The front axle beam of a mobile robot hangs 20 mm below its chassis, to run level with the rear axle. One piece on each side fills that gap.

- Above: the underside of a 40 mm square tube with 5 mm corner radii, with two M6 threads 84 mm apart along it.
- Below: the top of the beam, flat for 106 mm in that direction, with matching clearance holes. The screws come from below and go through.
- Load: 1,200 N of compression, and up to 790 N along the tube from a braking wheel, acting 174 mm under the piece's middle.
- 200 a year; dry halls.

A solid block does this best, because the screws can then be tightened hard without bending anything. Loose tubes round the screws would fill the gap too, but give the beam a narrow footing.

Braking sets the length: 790 N × 0.174 m = 137 N m tries to roll the beam about the block's end. At 100 mm long the far screw stands 92 mm from that edge and sees about 1.5 kN, which an M6 carries easily. The width is 30 mm, all of the flat that the tube has between its corners.

It is milled from 6061 bar to 20 mm, with both faces parallel, since they set the axle's height. Two plain 6.6 mm holes pass the screws, and the corners are rounded by 4 mm. The compression is only 0.4 MPa, so aluminium is ample and saves weight over steel.

CAD program (CadQuery, mm):

```python
"""Beam spacer."""

import cadquery as cq

LOW_DECK_Z = 232
LOW_DECK_T = 3
TUBE = 40
FRAME_Y = 200
PLATE_T = 5
FRAME_Z = LOW_DECK_Z - LOW_DECK_T - PLATE_T  # top of the long tubes
BEAM_Z = 164
BEAM_SCREW_X = 42
CLEARANCE = {2.5: 2.9, 3: 3.4, 4: 4.5, 5: 5.5, 6: 6.6, 8: 9, 10: 11}
SIDES = (-1, 1)


def corners(length, width, x=0, y=0):
    return [(x + a * length / 2, y + b * width / 2) for a in SIDES for b in SIDES]


BEAM_SCREWS = corners(2 * BEAM_SCREW_X, 2 * FRAME_Y)

spacer = (
    cq.Workplane("XY")
    .box(2 * BEAM_SCREW_X + 16, 30, FRAME_Z - TUBE - BEAM_Z, centered=(True, True, False))
    .edges("|Z")
    .fillet(4)
    .faces(">Z")
    .workplane(origin=(0, 0, 0))
    .pushPoints([(x, 0) for x, y in BEAM_SCREWS[::2]])
    .hole(CLEARANCE[6])
)

result = spacer
```
